A motor has two openings in its side for changing brushes. Each needs a lid that keeps out dust and splashes, and that a mechanic can remove and refit many times with a screwdriver and no loose parts. 24,000 a year.

Distances are from the motor's axis. The opening is 63 mm round the body and 35 mm along it, with 3 mm corners, widening slightly outward. It lies in a raised cast pad, 92 x 55 mm in size, which reaches 23 mm from the opening's centre towards the drive end and 32 mm the other way. The pad is curved to radius 71 mm as far as 38.7 mm either side of the opening's middle; beyond that it is a flat ledge at 59.5 mm, on which a blade can rest. Behind the two short edges, the wall has flat inner faces at 54.8 mm. A foam gasket goes between pad and lid, stuck to the lid: 2 mm thick, meant to be squeezed to 1.3 mm, 44 mm along the motor and 61° round it, with an opening of 35.5 mm by 50.8°. Live screw heads inside reach out to 56 mm, within 26 mm of the opening's centre line. On the other side of that line is a live spring coil, 17 mm across, with its centre 46 mm out and 21 mm from the line. The plate that carries the brushes lies 8 mm from the opening's centre, away from the drive end, and reaches out to radius 61 mm. The pad may reach 90 °C.

Snap hooks need no loose screws, and PA6 is tough enough to bend again and again at 90 °C. The volume pays for an injection mould.

The shell is 1.7 mm thick and 78 x 45 mm. Its inside is at radius 72.3 mm, which squeezes the gasket to 1.3 mm. Two hooks, 16 mm wide, catch 1.2 mm behind the short edges. They start 29.5 mm from the centre line, clear of the live screws, and lie 1.8 mm from the spring coil; bent inward to snap in, they still pass it by about 0.7 mm. They narrow towards their tips, and so clear the brush plate by 0.3 mm. The skirt's play can take 0.2 mm of that and the casting's tolerance the rest, so the hooks should be narrowed to 15 mm, which leaves 0.8 mm before play. Bending about 11 mm of arm by 1.2 mm strains it by roughly 2 %. The barbs' backs slope at 60°, so a blade under either end pulls them free without breaking them.

A slot of 2.8 x 18 mm over each hook lets the mould form the barb without a slide, and the gasket covers these slots. A skirt, 1.4 mm thick and 8 mm deep, fits the opening with about 0.2 mm a side. It stiffens the lid and stops it sliding, so the hooks only hold it down. A raised bead, 48 x 32 mm, runs round the outside.

The part in build123d (millimetres):

```python
"""Brush cover."""

from build123d import *

WINDOW = (63, 35)
COVER_SIZE, COVER_R, COVER_T, BEAD_SIZE, BEAD_W = (78, 45), 74, 1.7, (48, 32), 2.5
COVER_SLOT, COVER_SLOT_AT = (2.8, 18), 32.6
HOOK = [(67, 29.5), (50.5, 30.2), (50.5, 30.9), (53.5, 32.7), (54.05, 32.7), (54.85, 31.3), (67, 31.1)]
HOOK_W, SKIRT_T, SKIRT_DEPTH = 16, 1.4, 8


def sleeve(radius, thickness, length, angle=360):
    """A piece of a cylinder's wall, centred on the x axis."""
    with BuildPart() as wall:
        with BuildSketch(Plane.XZ.rotated((0, 0, -angle / 2 if angle < 360 else 90))):
            with Locations((radius + thickness / 2, 0)):
                Rectangle(thickness, length)
        revolve(axis=Axis.Z, revolution_arc=angle)
    return wall.part


inside = COVER_R - COVER_T
with BuildPart() as cover:
    with BuildSketch(Plane.YZ.offset(58)):
        RectangleRounded(*COVER_SIZE, 2.5)
    extrude(amount=20, taper=1)
    add(sleeve(inside, COVER_T, 60), mode=Mode.INTERSECT)
    with BuildPart():  # the raised bead
        with BuildSketch(Plane.YZ.offset(66)):
            RectangleRounded(*BEAD_SIZE, 3)
            offset(amount=-BEAD_W, mode=Mode.SUBTRACT)
        extrude(amount=10)
        add(sleeve(COVER_R - 1, 2, 60), mode=Mode.INTERSECT)
    with BuildPart():  # two hooks snap behind the window's edges
        with BuildSketch():
            Polygon(*HOOK, align=None)
            mirror(about=Plane.XZ)
        extrude(amount=HOOK_W, both=True)
        with BuildSketch(Plane.YZ.offset(inside)):
            Rectangle(COVER_SIZE[0], HOOK_W)
        extrude(amount=-22, taper=1, mode=Mode.INTERSECT)
        Cylinder(COVER_R - 1, 60, mode=Mode.INTERSECT)
    fillet(cover.edges().filter_by(Axis.Z).filter_by(lambda e: abs(abs(e.center().Y) - HOOK[0][1]) < 0.2), 0.8)
    with BuildPart():  # a skirt stiffens the cover and stops it at all four sides of the window
        with BuildSketch(Plane.YZ.offset(COVER_R)):
            RectangleRounded(WINDOW[0] + 0.2, WINDOW[1] + 0.2, 3)
            offset(amount=-SKIRT_T, mode=Mode.SUBTRACT)
            Rectangle(COVER_SIZE[0], HOOK_W + 4, mode=Mode.SUBTRACT)
        extrude(amount=-20, taper=0.5)
        add(sleeve(inside - SKIRT_DEPTH, SKIRT_DEPTH + 1, 60), mode=Mode.INTERSECT)
    with BuildSketch(Plane.YZ.offset(60)):
        with GridLocations(2 * COVER_SLOT_AT, 0, 2, 1):  # the mould reaches through these to form the barbs
            Rectangle(*COVER_SLOT)
    extrude(amount=15, mode=Mode.SUBTRACT)

result = cover.part
```
